This pinion shaft brings torque to one side of the positioner's tilt drive. Distances are from the machine's middle, outward.

- A coupling hub, bore 95 mm, covers 578 to 674, with two opposite keys 25 × 14 × 80 centred at 627. The next shaft ends at 576 and must not be touched.
- A spherical roller bearing 100 × 150 × 37 sits from 677 to 714 and needs a shoulder at 714.
- Two gears of module 6, 89 teeth, 20 degrees, lie side by side at 737 to 788 and 790 to 841, each 363 mm from this axis.
- A bearing 55 × 100 × 31 sits from 845 to 876.

Peak torque is 6.5 kN m, shared by both gears, reversing and slow. The gears' teeth are induction-hardened. 20 a year.

Centres of 363 mm at module 6 leave 2 × 363/6 − 89 = 32 teeth. One toothed length of 107 mm, from 735 to 842, meets both gears.

Each mesh carries 6.5/2/0.096 = 34 kN, or 111 MPa over width and module. This pinion's teeth work 2.8 times as often as the gears', so they are hobbed in 16MnCr5 and case-hardened. They are cut on the shaft itself, which saves a joint that would have to pass the full torque.

The steps follow the neighbours: 95 mm for the hub, 100 for the main bearing, a 112 mm collar as its shoulder, and 55 at the end. The seats are ground after hardening, slightly over size for a tight fit. Two keyways are needed: a single key would press 498 MPa on the hub's 5 mm of depth, two press 249.

CAD program (build123d, mm):

```python
"""Spur pinion: z runs outward from its inner end, which lies 580 mm from the machine's middle."""

import math
from functools import cache
from build123d import *

T38 = 38.1
SIDES = (1, -1)  # the two opposite keyways


def polar(r, angle):
    return r * math.cos(math.radians(angle)), r * math.sin(math.radians(angle))


INNER_X = 715
SPUR_M = 6
SPUR_Z = 32
BACKLASH = 0.3
SHAFT_BEARING, END_BEARING = (100, 150, 37), (55, 100, 31)  # sealed spherical roller 23020 and BS2-2211
DRIVE_X = INNER_X - T38
BEARING_PLATE_X = 845
SHAFT_X = 580
COUPLING_X = 578
SEAT_X = 674
SPUR_X = 735
SPUR_W = 107
COLLAR_X = DRIVE_X + SHAFT_BEARING[2]
HUB_D = 95
KEY = (25, 14, 9, 5.6)
COUPLING_KEY_L = 80
COUPLING_KEY_X = (SEAT_X - SHAFT_X) / 2 + SHAFT_X - COUPLING_X  # from the coupling's joint
TIGHT = 0.02
COLLAR_D = 112
NECK_D = 70
JOURNAL, END_JOURNAL = SHAFT_BEARING[0] + 2 * TIGHT, (END_BEARING[0] + TIGHT, END_BEARING[2])
SPUR = [(HUB_D + TIGHT, SEAT_X - SHAFT_X), (JOURNAL, COLLAR_X - SEAT_X), (COLLAR_D, SPUR_X - COLLAR_X), (SPUR_M * (SPUR_Z + 2), SPUR_W), (NECK_D, BEARING_PLATE_X - SPUR_X - SPUR_W), END_JOURNAL], []


def outline(corners):
    """A face through corners (x, y), rounded where one is (x, y, radius)."""
    points, spans = [Vector(*c[:2]) for c in corners], []
    for k, c in enumerate(corners):
        p = points[k]
        back, ahead = (points[k - 1] - p).normalized(), (points[(k + 1) % len(points)] - p).normalized()
        r, half = c[2] if len(c) > 2 else 0, math.radians(back.get_angle(ahead)) / 2
        run = r / math.tan(half)
        spans.append((p + back * run, p + (back + ahead).normalized() * (r / math.sin(half) - r), p + ahead * run) if r else (p,))
    edges = []
    for before, span in zip(spans[-1:] + spans, spans):
        edges += [Edge.make_line(before[-1], span[0])] + ([Edge.make_three_point_arc(*span)] if len(span) > 1 else [])
    face = Face(Wire(edges))
    return face if face.normal_at().Z > 0 else -face


def contour(steps, way, edge):
    """(r, z) along turned steps, with a lead-in chamfer on each open edge; way is 1 outside and -1 in a bore."""
    points, z = [], 0
    for k, (d, length) in enumerate(steps):
        for end, other in ((z, k - 1), (z + length, k + 1)):
            rise = way * (d - steps[other][0]) / 2 if 0 <= other < len(steps) else 2 * edge
            pair = [(d / 2 - way * edge, end), (d / 2, end + math.copysign(edge, k - other))] if rise > 1.5 * edge else [(d / 2, end)]
            points += pair if other < k else pair[::-1]
        z += length
    return points


def length_of(shape):
    return sum(length for _, length in shape[0])


def edge_of(shape):
    return 1 if shape[0][0][0] > 30 else 0.5


def half_section(shape):
    """The face that a turned piece is revolved from."""
    outer, bore = shape
    return Plane.XZ * outline(contour(outer, 1, edge_of(shape)) + (contour(bore, -1, edge_of(shape))[::-1] if bore else [(0, length_of(shape)), (0, 0)]))


def gear_gap(m, teeth, thin, tip=1.0, root=1.25, fillet=0):
    """Edges of the gap on +x between involute teeth of 20 degrees, thinned for backlash."""
    r, alpha = m * teeth / 2, math.radians(20)
    base, top, foot = r * math.cos(alpha), r + tip * m, r - root * m

    def half(radius):
        a = math.acos(min(base / radius, 1))
        return math.degrees((math.pi * m / 2 + thin) / (2 * r) - math.tan(alpha) + alpha + math.tan(a) - a)

    def involute(start):
        return [(q, half(q)) for q in (start + (top - start) * (k / 5) ** 1.5 for k in range(6))]

    if fillet:  # milled: radial under the base circle, then round
        low = math.sqrt(foot * (foot + 2 * fillet))
        floor, points = half(base) - math.degrees(math.atan(fillet / low)), involute(base)
    else:  # hobbed: the rounded corner of the hob's tooth traces the root
        nose = 0.2 * m
        deep = root * m - nose
        corner, points = math.pi * m / 4 + thin / 2 - deep * math.tan(alpha) - nose / math.cos(alpha), []
        for u in (share * deep / math.tan(alpha) for share in (0, 0.15, 0.38, 0.68, 1)):
            p = Vector(r - deep, u) + Vector(-deep, u).normalized() * nose
            points.append((p.length, math.degrees(math.atan2(p.Y, p.X) - (u - corner) / r)))
        floor, points = points[0][1], points[:-1] + involute(points[-1][0])

    def flank(way):
        edges = [Edge.make_spline([Vector(polar(q, way * a)) for q, a in points[::way]])]
        if fillet:
            centre, a, b, c = (Vector(polar(q, way * angle)) for q, angle in ((foot + fillet, floor), (foot, floor), (low, half(base)), points[0]))
            edges = [Edge.make_three_point_arc(*(a, centre + (a + b - centre * 2).normalized() * fillet, b)[::way]), Edge.make_line(*(b, c)[::way]), *edges]
        return edges[::way]

    return [*flank(-1), Edge.make_three_point_arc(*(polar(foot, way * floor) for way in (-1, 0, 1))), *flank(1)]


def toothed(gap, teeth, first=0):
    """The face of a wheel that has this gap all round."""
    step, tip = 360 / teeth, gap[-1] @ 1
    land = Edge.make_three_point_arc(tip, polar(tip.length, step / 2), (gap[0] @ 0).rotate(Axis.Z, step))
    return Face(Wire([edge.rotate(Axis.Z, first + k * step) for k in range(teeth) for edge in (*gap, land)]))


def gear_face(m, teeth, thin, *depths, **words):
    """The first tooth lies on +x."""
    return toothed(gear_gap(m, teeth, thin, *depths, **words), teeth, 180 / teeth)


def key_seat(d, z, way=1):
    """The floor of a keyway in a shaft along z."""
    return Plane((way * (d / 2 - KEY[2]), 0, z), x_dir=(0, 0, 1), z_dir=(way, 0, 0))


def keyways(d, z, length, ways=SIDES):
    """Mills round-ended keyways into the shaft being built."""
    with BuildSketch(*(key_seat(d, z, way) for way in ways), mode=Mode.PRIVATE) as slots:
        SlotOverall(length, KEY[0])
    extrude(slots.sketch, 2 * KEY[1], mode=Mode.SUBTRACT)


def cut_teeth(m, teeth, z, width, fillet=0):
    """Takes the gaps out of the blank being built."""
    with BuildSketch(Plane.XY.offset(z), mode=Mode.PRIVATE) as gaps:
        Circle(m * teeth)
        add(gear_face(m, teeth, BACKLASH, tip=1.05, fillet=fillet), mode=Mode.SUBTRACT)
    extrude(gaps.sketch, width, mode=Mode.SUBTRACT)


SPUR_KEY_Z = COUPLING_X + COUPLING_KEY_X - SHAFT_X


@cache
def make_spur_pinion():
    """Its teeth are cut on its shaft."""
    with BuildPart() as pinion:
        revolve(half_section(SPUR), Axis.Z)
        cut_teeth(SPUR_M, SPUR_Z, SPUR_X - SHAFT_X, SPUR_W)
        keyways(HUB_D, SPUR_KEY_Z, COUPLING_KEY_L)
    return pinion.part


result = make_spur_pinion()
```
